Each of a mast's two lift cylinders pushes its 36 mm rod squarely against the underside of a steel head plate on the moving frame. This part surrounds the rod's end below that plate, keeps it from wandering sideways, and gives the frame's cross tie something to be joined to. The tie is a 19 mm plate on edge that meets the part with its middle 12 mm behind the rod's axis and brings up to 2.1 kN m of bending in its own plane. With the mast down, the top of the cylinder barrel stands 160 mm below the head plate and must not be touched. The mast works indoors, and 400 of these are needed a year.

The rod already pushes on the head plate, so this part carries none of the lift. It needs a hole, a wall and some length, and tube offers all three.

Tube of 57.15 mm with a 9.5 mm wall has a bore of 38.1 mm. That leaves about 1 mm all round the rod: enough to slip over it after welding, and little enough to hold it in place.

The length comes from the tie. Joined along 120 mm, its 19 mm edge has a section of 45,700 mm³, so 2.1 kN m makes 46 MPa. The same length leaves 40 mm to the barrel.

S355 tube welds readily to plate of the same grade. Sawing square is all the work there is. No face needs machining, because the rod seats on the plate above.

The part in CadQuery (millimetres):

```python
"""Rod socket."""

import cadquery as cq

INCH = 25.4
SOCKET_L = 120
SOCKET_D = 2.25 * INCH
SOCKET_WALL = 0.375 * INCH

result = (
    cq.Workplane("XY")
    .circle(SOCKET_D / 2)
    .circle(SOCKET_D / 2 - SOCKET_WALL)
    .extrude(SOCKET_L)
)
```
